- Front part of a drone hull's upper half; 40 a year. Datum: hull centre, at the height of the arm axes.
- Below: the lower shell, 356 mm wide, nose 200 ahead. Its bonded lip rises 5 inside this part, 1.9 in from the outline.
- Behind: the rear shell, bonded 33 ahead of centre, with a 4 mm peg 152 to each side, 14 up.
- Two arm sockets, half in each shell, 45° either side of the nose, mouths 206 out: 58 mm across for 14, then 47.4 to 54 deep. A 3 mm key pin stands 6 out of each inner end, level with the socket's axis and 19 from it on the nose side. A rotor pulls up with 43 N, 580 from centre.
- Hatch recess 202 x 240, centred 14 aft; its foam lies 29 up.
- Hatch catch: M3 pivot 115 ahead, foot 47 up. Its sprung ball sits in a body 3 mm across and 4 deep, 5.6 ahead of the pivot.
- Two nose lights, 64 to each side, 165 ahead, 29 up.
- Antenna cables enter 140 to each side, 55 ahead, leaning 16° outward.
- An antenna fairing covers each cable's entry and is sealed round it: M3 screw 129 to the side, 46 ahead, on a land 36.5 up.
- Rain; printer bed under 400 mm.

The arms set the structure. Each socket bears at its head and at its inner end, 38 mm apart, so 43 N of thrust becomes 43 x 381 / 38 = 430 N down at the inner end and about 470 N up at the head. This shell takes the upward one. I put a solid seat round the head, a cradle at the inner end, and a 3 mm web from the cradle up to the skin.

Elsewhere a 1.6 mm wall in sintered PA12 is enough. At 40 a year no mould pays, and powder needs no supports under the ledges and pockets.

The hatch foam gets a ledge 9 mm wide and 2 mm thick. The catch needs a flat foot on a curved skin, so it stands on an arrowhead plinth with a curved lug that ends its turn. Each antenna cable comes in through a short standpipe, so that water on the skin stays outside. At both ends of the rear edge a 3 mm flange gives the bond more area and holds the peg hole.

The part in build123d (millimetres):

```python
"""Front upper shell."""

import math
from functools import cache
from build123d import *

BOND = 0.15  # glue line
INSERT_D = 4
BOSS_D = 9
HULL_X, HULL_Y = 178, 200  # half width; half length, rear as front
CROWN, KEEL = (47, 2.4), (112, 2.6)  # height above and depth below the widest line, and how full each is
ROOT, ROOT_R = 206, 31  # arm sockets: centre to mouth, radius at the mouth
BLEND = (28, 62, 46)  # how far round from an arm the hull starts to flow into its socket: beside, above, below
FLARE = (28, 14)  # slope of the skin at the mouth: at its sides, and how much less on top
WALL = 1.6
LAP = 5
SEAM_Y = {"lower": -7, "upper": -33}  # each shell is longer than the printer, and is bonded from a front and a rear part
FLANGE_X, PEG_AT, SEAM_FLANGE, PEG = {"lower": 152, "upper": 140}, {"lower": (164, -20), "upper": (152, 14)}, 3, (4, 4)
RIB = 2  # webs and bulkheads
CRADLE, CRADLE_W, CRADLE_D, ARCH_W = 161, 14, 55, 220  # inner seat of each socket, and its web under the upper skin
HATCH_W, HATCH_L, HATCH_R, HATCH_Y = 202, 240, 20, 14
HATCH_SEAT, LEDGE, LEDGE_T = 29, 9, 2
CATCHES = [(-115, 54, 90), (143, 50, -90)]  # y, height of the nose's underside, way it points
CATCH_HUB = 7
PLINTH, PLINTH_R, PLINTH_SLOPE, PLINTH_H = (30, 26), 2, 25, 14  # arrowhead under each catch: its top, along the hatch and to its point
DETENT_R, STOP_LUG, STOP_SPAN = 5.6, (2, 1.5), 30  # a curved lug in an arc ends the turn, and a sprung ball clicks in at each end
DETENT = (3, 4)
SHOULDER_SCREW = (4, 8, 7)
EYE_AT, EYE_NORMAL, EYE_ALONG = (64, -165, 29), (0.15, -0.47, 0.87), (30, 33, 13)  # right nose lens
EYE_LENGTH = 46
EYE_R = (7, 9.5)
EYE_DEEP = 7
FAIRING_SCREWS = [(129, -46), (134, 2)]
FAIRING_FOOT = 36.5
STALK_AT = (146, -55, 52)
STALK_LEAN = 16
STALK_BORE = 9
STALK_PEG_L = 10
WHIP_AT = (116, -18, 39.5)
WHIP_LEAN = (16, 6)
SMA_HOLE = 6.5
SMA_PANEL = 3
STANDPIPE_D = 12.4
SOCKET_D = 58
SOCKET_HEAD = 14
BARREL_D = 47.4
SOCKET_L = 54
KEY_R = 19
KEY_TAIL, KEY_LUG = 6, (17, 20)  # the key pin's tail lies in a lug of the hull, which clocks the socket
LOCK_HOLE = 3.1
LOW = (Align.CENTER, Align.CENTER, Align.MIN)
HIGH = (Align.CENTER, Align.CENTER, Align.MAX)
CUT = Mode.SUBTRACT
ALONG_X = Plane.YZ.location  # z of a turned piece along x
UPRIGHT = Plane.XZ.location  # an outline drawn flat stands in x and z
EYE = Plane(EYE_AT, x_dir=Vector(EYE_ALONG).project_to_plane(Plane((0, 0, 0), z_dir=EYE_NORMAL)), z_dir=EYE_NORMAL).location
STALK = Pos(STALK_AT) * Rot(0, STALK_LEAN, 0)
WHIP = Pos(WHIP_AT) * Rot(0, WHIP_LEAN[0], 0)
CATCH_PLACES = [Pos(0, y, z - CATCH_HUB) * Rot(0, 0, way) for y, z, way in CATCHES]
DETENTS = [place * Pos(-DETENT_R, 0, 0) for place in CATCH_PLACES]


def hull_point(turn, angle):
    """A point of the plain hull, angle away from an arm's axis and turn about it."""
    along, across, up = math.cos(angle), math.sin(angle) * math.cos(turn), math.sin(angle) * math.sin(turn)
    high, full = CROWN if up > 0 else KEEL
    size = (math.hypot(along, across) ** full + abs(up) ** full) ** (-1 / full)
    return Vector(HULL_X * (along - across) / 2**0.5, HULL_Y * (along + across) / 2**0.5, high * up) * size


def hull_line(turn, way):
    """A line of the skin, from the hull's middle to the mouth of the socket that points that way."""
    up = math.sin(turn)
    out = Vector(-way.Y, way.X, 0) * math.cos(turn) + Vector(0, 0, up)
    start = math.radians(BLEND[0] + (BLEND[1 if up > 0 else 2] - BLEND[0]) * up**2)
    flare = math.radians(FLARE[0] - FLARE[1] * up)
    a, b = hull_point(turn, start), way * ROOT + out * ROOT_R
    third = (b - a).length / 3
    leave = (hull_point(turn, start - 1e-4) - a).normalized() * third
    arrive = (way * math.cos(flare) - out * math.sin(flare)) * third * (0.6 + 0.3 * max(up, 0) ** 2)
    plain = [hull_point(turn, math.pi / 2 - (math.pi / 2 - start) * k / 4) for k in range(4)]
    blend = [a * (1 - t) ** 3 + (a + leave) * 3 * t * (1 - t) ** 2 + (b - arrive) * 3 * t * t * (1 - t) + b * t**3 for t in (0, 0.27, 0.53, 0.78, 1)]
    return [plain[0] - way * (plain[0].dot(way) + 36), *plain, *blend]


@cache
def hull_half(wall=0.0):
    """The right half of the hull, less wall: a quarter lofted along its arm, and its mirror image."""
    way, count = Vector(1, 1, 0).normalized(), 32
    lines = [hull_line(math.radians(360 * k / count - 45), way) for k in range(count)]
    last, rings = len(lines[0]) - 1, []
    for j in range(last + 1):
        ring = []
        for k, line in enumerate(lines):
            inward = (line[min(j + 1, last)] - line[max(j - 1, 0)]).cross(lines[(k + 1) % count][j] - lines[k - 1][j]).normalized()
            if j in (0, last):  # the two ends stay flat
                inward = (inward - way * inward.dot(way)) / (1 - inward.dot(way) ** 2)
            ring.append(line[j] + inward * wall)
        rings.append(Wire([Edge.make_spline(ring, periodic=True, parameters=list(range(count + 1)))]))
    quarter = (Solid.make_loft(rings) & Solid.make_box(300, 300, 300, Plane((0, 0, -150)))).solid()
    return quarter.fuse(quarter.mirror(Plane.XZ), glue=True)


def slab(z0, z1):
    return Solid.make_box(600, 600, z1 - z0, Plane((-300, -300, z0)))


def hatch_outline(inset):
    with BuildSketch() as sketch:
        with Locations((0, HATCH_Y)):
            RectangleRounded(HATCH_W - 2 * inset, HATCH_L - 2 * inset, HATCH_R - inset)
    return sketch.sketch


def eye_outline(grow):
    """Two circles and their tangents."""
    (r0, r1), half = (r + grow for r in EYE_R), EYE_LENGTH / 2
    sine = (r1 - r0) / EYE_LENGTH
    cosine = math.sqrt(1 - sine**2)
    with BuildSketch() as sketch:
        with BuildLine():
            low = ThreePointArc((-half - r0 * sine, r0 * cosine), (-half - r0, 0), (-half - r0 * sine, -r0 * cosine))
            high = ThreePointArc((half - r1 * sine, -r1 * cosine), (half + r1, 0), (half - r1 * sine, r1 * cosine))
            Line(low @ 1, high @ 0)
            Line(high @ 1, low @ 0)
        make_face()
    return sketch.sketch


def plinth_outline():
    """About a catch's axis; the hatch lies toward +x."""
    (width, length), edge = PLINTH, HATCH_Y - HATCH_L / 2 - CATCHES[0][0]
    with BuildSketch() as sketch:
        Polygon((edge + 1, -width / 2), (edge + 1, width / 2), (edge - length, 0), align=None)
        fillet(sketch.vertices(), PLINTH_R)
    return sketch.sketch


def stop_lug_outline():
    """About a catch's axis."""
    with BuildSketch() as sketch:
        with BuildLine(mode=Mode.PRIVATE):
            arc = CenterArc((0, 0), DETENT_R, -STOP_SPAN / 2, STOP_SPAN)
        SlotArc(arc, STOP_LUG[0])
    return sketch.sketch


MOUTHS = [Rot(0, 0, angle) * Pos(ROOT, 0, 0) * ALONG_X for angle in (45, -45)]


@cache
def socket_seats():
    """Seats and webs of the two right sockets, and the room that the sockets take."""
    keys = [mouth * Rot(0, 0, turn) * Pos(KEY_R, 0, -SOCKET_L - KEY_TAIL) for mouth, turn in zip(MOUTHS, (0, 180))]
    with BuildPart() as seats:
        with Locations(*MOUTHS):
            with Locations((0, 0, 1)):
                Cylinder(ROOT_R + SOCKET_HEAD, SOCKET_HEAD + 1, align=HIGH)
                Cylinder(ROOT_R, SOCKET_HEAD + 1 + RIB, align=HIGH)  # shoulder under the socket's head
            with Locations((0, 0, CRADLE - ROOT)):
                Cylinder(CRADLE_D / 2, CRADLE_W)
                Box(CRADLE_D + CRADLE_W, 2 * KEEL[0], RIB + 1)
                Box(RIB, 2 * KEEL[0], ROOT - CRADLE - 2, align=LOW)
        with Locations(*[key * Pos(-BOSS_D / 2, 0, 0) for key in keys]):
            Box(*KEY_LUG, CRADLE - ROOT + SOCKET_L + KEY_TAIL, align=(Align.MIN, Align.CENTER, Align.MIN))
    with BuildPart() as bores:
        with Locations(*MOUTHS):
            with Locations((0, 0, 2)):
                Cylinder(SOCKET_D / 2 + BOND, SOCKET_HEAD + 2, align=HIGH)
                Cylinder(BARREL_D / 2 + BOND, SOCKET_L + 4, align=HIGH)
        with Locations(*keys):
            Cylinder(LOCK_HOLE / 2, 2 * KEY_TAIL)
    return seats.part, bores.part


@cache
def upper_half():
    seats, bores = socket_seats()
    screws = [(x, y, FAIRING_FOOT) for x, y in FAIRING_SCREWS]
    with BuildPart() as pads:  # plinths of the catches, and lands under the fairing
        for place in CATCH_PLACES:
            extrude(place * plinth_outline(), -PLINTH_H, taper=-PLINTH_SLOPE)
            extrude(place * stop_lug_outline(), STOP_LUG[1], dir=(0, 0, 1))
        split(bisect_by=Plane.YZ)
        with Locations(*screws):
            Cylinder(BOSS_D / 2, 6, align=HIGH)
        with Locations(WHIP):
            Cylinder(6, SMA_PANEL, align=HIGH)
        with Locations(STALK * Pos(0, 0, -STALK_PEG_L - BOND)):
            Cylinder(STANDPIPE_D / 2, 14, align=HIGH)
    with BuildPart() as ribs:
        add(seats)
        with Locations(*[mouth * Pos(0, LAP + 1, CRADLE - ROOT) for mouth in MOUTHS]):
            Box(ARCH_W, CROWN[0], RIB + 1, align=(Align.CENTER, Align.MIN, Align.CENTER))
        extrude(Pos(0, 0, HATCH_SEAT - LEDGE_T) * hatch_outline(-WALL), 30)
        extrude(EYE * Pos(0, 0, -EYE_DEEP - WALL) * eye_outline(WALL), 20)
        with Locations(*[place.position for place in CATCH_PLACES], *screws):
            Cylinder(BOSS_D / 2, 11, align=HIGH)
        with Locations(WHIP * Pos(0, 0, 1 - SMA_PANEL)):
            Cylinder(7, 6, align=LOW)
        with Locations((FLANGE_X["upper"], SEAM_Y["upper"], LAP + 1)):
            Box(50, 2 * SEAM_FLANGE, CROWN[0], align=(Align.MIN, Align.CENTER, Align.MIN))
    with BuildPart() as cuts:
        add(bores)
        extrude(Pos(0, 0, HATCH_SEAT) * hatch_outline(0), 30)
        extrude(Pos(0, 0, HATCH_SEAT - LEDGE_T - 0.5) * hatch_outline(LEDGE), 10)
        extrude(EYE * Pos(0, 0, -EYE_DEEP) * eye_outline(BOND), 20)
        with Locations(EYE):
            Cylinder(2.5, 24)
        with Locations(*[place.position for place in CATCH_PLACES], *screws):
            Cylinder(INSERT_D / 2, 2 * (SHOULDER_SCREW[2] + 1))
        with Locations(*DETENTS):
            Cylinder(DETENT[0] / 2 + 0.05, DETENT[1], align=HIGH)
        with Locations(WHIP):
            Cylinder(SMA_HOLE / 2, 20)
            with Locations((0, 0, -SMA_PANEL)):
                Cylinder(5.5, 6, align=HIGH)
        with Locations(STALK):
            Cylinder(STALK_BORE / 2, 36, align=HIGH)
    with BuildPart() as half:
        add(hull_half() & slab(0, 100))
        add(pads.part)
        add(hull_half(WALL) - ribs.part, mode=CUT)
        add(cuts.part, mode=CUT)
    return half.part


half = upper_half()
level = "upper"
front = True

y, (x, z), (d, length) = SEAM_Y[level], PEG_AT[level], PEG
with BuildPart() as end:
    add(half)
    split(bisect_by=Plane.XZ.offset(-y), keep=Keep.TOP if front else Keep.BOTTOM)
    with Locations(Pos(x, y, z) * UPRIGHT):
        if front:
            Cylinder(d / 2 + BOND, length, align=LOW, mode=CUT)
        else:
            Cone(d / 2, d / 2 - 0.3, length, align=LOW)

result = end.part.fuse(end.part.mirror(Plane.YZ), glue=True)
```
